- Upright outer wall of a welded floor pedestal. The pedestal carries two leg joints of a motion platform.
- Datum: the pedestal's middle plane is x = 0, the floor is z = 0.
- Below: a foot plate with its top at z = 12 mm. Above: a pad, 480 mm wide, with its underside at z = 101 mm. Both are welded to this wall.
- At each end, a slanting side wall comes up to x = ±232.8 mm and is welded on.
- Two upright ribs stand against the outer face at x = ±97 mm.
- Worst load, when a leg strikes its end stop: 5 kN up or down, and 9 kN along the wall.
- Indoors, painted. People handle it before welding and can reach its edges.
- 30 a year.

The wall fills an 89 mm gap between foot and pad, so it is a flat rectangle 89 mm high. At 465 mm long it leaves 0.3 mm at each side wall, which the weld bridges.

It is laser-cut from 10 mm S235, which welds without preheating and needs no tooling for 30 pieces. Strength hardly matters: 9,000 N over 465 × 10 mm is 2 MPa in shear, and 5,000 N up or down is about 1 MPa. The 10 mm gives the long fillet welds a solid edge along foot and pad.

There are no holes or tabs; the ribs simply stand against the face. The corners have a 1 mm radius and all edges of both faces a 0.5 mm chamfer, because hands meet them and paint thins on a sharp edge.

CAD program (CadQuery, mm):

```python
"""Outer web, drawn lying flat: x is as in the brief, y = 0 is its mid-height, 56.5 above the floor, and z = 10 is its outer face."""

import cadquery as cq

CHAMFER, CORNER_R = 0.5, 1  # on the edges and corners of plates and blocks that a hand meets
WALL_T = 10
WALL_H = 89
WEB_OUT_W = 465


def break_edges(piece):
    """Chamfers all edges of a prism's two end faces."""
    return piece.faces("<Z or >Z").edges().chamfer(CHAMFER)


web = (
    cq.Workplane("XY")
    .box(WEB_OUT_W, WALL_H, WALL_T, centered=(True, True, False))
    .edges("|Z")
    .fillet(CORNER_R)
)

result = break_edges(web)
```
